A recovery light has to stand upright on top of a survey vehicle's hull, and this part holds it there. Measure x aft from the light's axis and z up from the hull's flat, which is 43 mm wide and runs from x −8.5 to 145.5. The light's stem, 8 mm across with O-rings that swell it to 8.6, plugs into a port in the flat. Above that its shank is 9.4 mm across, with a waist of 8 mm, 4.4 mm long, at z 39; its collar rests at z 59. The hull offers tapped M4 holes at x 40, y ±14, and at x 137, y 0. Ahead, at x −63, stands a modem: flange 106 mm across up to z 17, head 62 mm across from z 32. Water passes at 5 knots, from the side in a turn. Twelve a year, in sea water.

The light must drop in from above and stay in. I mill the fin from aluminium 6061-T6, black anodised: a plate 16 mm thick on a foot 40 mm wide and 5 mm thick.

A 10 mm hole runs from top to seat. The O-rings pass it without rubbing, and the shank has 0.3 mm of room all round, so the stem finds its own port instead of being forced by the fin. An M4 set screw from the side stands in the waist and keeps the light from pulling out.

Side load is small. About 7,500 mm² in 3.4 kPa of flow gives roughly 30 N, which three M4 screws hold easily.

The front reaches over the modem's flange with 2 mm to spare, and the rear edge slopes down to the foot. A blind M4 hole in the other side takes a lanyard screw.

The model, in FreeCAD:

```python
"""Strobe fin.

Here x counts aft from the vehicle's nose and z up from the hull's axis: the light's axis is at x 433, the hull's flat at z 113.
"""

import math

import FreeCAD as App
import Part
from FreeCAD import Vector

SIDES = (-1, 1)
COARSE = {2.5: 0.45, 3: 0.5, 4: 0.7, 5: 0.8, 6: 1.0, 8: 1.25}
CLEAR = {2.5: 2.9, 3: 3.4, 4: 4.5, 5: 5.5, 6: 6.6, 8: 9}


def upright(x, y, z):
    """A place that looks up."""
    return App.Placement(Vector(x, y, z), App.Rotation())


def flank(x, y, z):
    """A place that looks to the side on which it lies."""
    return App.Placement(Vector(x, y, z), App.Rotation(Vector(1, 0, 0), -math.copysign(90, y)))


def drilled(places, d, depth, sink=0):
    """Cutters for a line of holes. Each place is a mouth that looks out of the piece."""
    cutters = []
    for place in places:
        matrix = place.toMatrix()
        cutters.append(Part.makeCylinder(d / 2, depth, Vector(0, 0, -depth)).transformed(matrix))
        if sink:
            height = (sink - d) / 2
            cutters.append(Part.makeCone(d / 2, sink / 2, height, Vector(0, 0, -height)).transformed(matrix))
    return cutters


def tapped(places, d, depth, through=False):
    cutters = drilled(places, d, depth)
    if not through:
        # Tap drill, and how deep it goes.
        pitch = COARSE[d]
        cutters += drilled(places, round(d - pitch, 2), depth + 1.6 * pitch)
    return cutters


def rounded(points, thickness):
    """A polygonal plate, centred on y 0. A third number on a point rounds that corner."""
    corners = [Vector(point[0], -thickness / 2, point[1]) for point in points]
    face = Part.Face(Part.makePolygon(corners + corners[:1]))
    plate = face.extrude(Vector(0, thickness, 0))
    for point in points:
        if len(point) > 2:
            middle = Vector(point[0], 0, point[1])
            edges = [e for e in plate.Edges if e.CenterOfMass.distanceToPoint(middle) < 1e-3]
            plate = plate.makeFillet(point[2], edges)
    return plate


DECK = 113  # the hull's flat, on which the fin stands
FOOT_W, FOOT_T, FOOT_SCREW_Y = 40, 5, 14
MODEM_FLANGE_TOP = 130
STROBE_X = 433
STROBE_FIN_T = 16
STROBE_FIN_TOP = 172
STROBE_FOOT = (425, 578)
STROBE_FIN = [(STROBE_FOOT[0], DECK), (STROBE_FOOT[1], DECK), (STROBE_FOOT[1], DECK + FOOT_T), (560, DECK + FOOT_T, 8), (508, STROBE_FIN_TOP, 4), (403, STROBE_FIN_TOP, 3), (403, MODEM_FLANGE_TOP + 2),
              (STROBE_FOOT[0], MODEM_FLANGE_TOP + 2, 6)]
STROBE_FIN_SCREWS = [*[upright(473, s * FOOT_SCREW_Y, DECK + FOOT_T) for s in SIDES], upright(570, 0, DECK + FOOT_T)]
STROBE_WAY = 10
STROBE_SET_SCREW = flank(STROBE_X, STROBE_FIN_T / 2, 152)  # stands in the shank's waist
LANYARD_SCREW = flank(417, -STROBE_FIN_T / 2, 151)
STROBE_FIN_HOLES = [*drilled([upright(STROBE_X, 0, STROBE_FIN_TOP)], STROBE_WAY, STROBE_FIN_TOP - DECK, sink=STROBE_WAY + 1.2),
                    *drilled(STROBE_FIN_SCREWS, CLEAR[4], FOOT_T),
                    *tapped([STROBE_SET_SCREW], 4, STROBE_FIN_T / 2 - 2, through=True),
                    *tapped([LANYARD_SCREW], 4, 11.1)]

fin = rounded(STROBE_FIN, STROBE_FIN_T)
foot = Part.makeBox(STROBE_FOOT[1] - STROBE_FOOT[0], FOOT_W, FOOT_T, Vector(STROBE_FOOT[0], -FOOT_W / 2, DECK))
fin = fin.fuse(foot).removeSplitter()
for hole in STROBE_FIN_HOLES:
    fin = fin.cut(hole)

result = fin.removeSplitter()
Part.show(result)
```
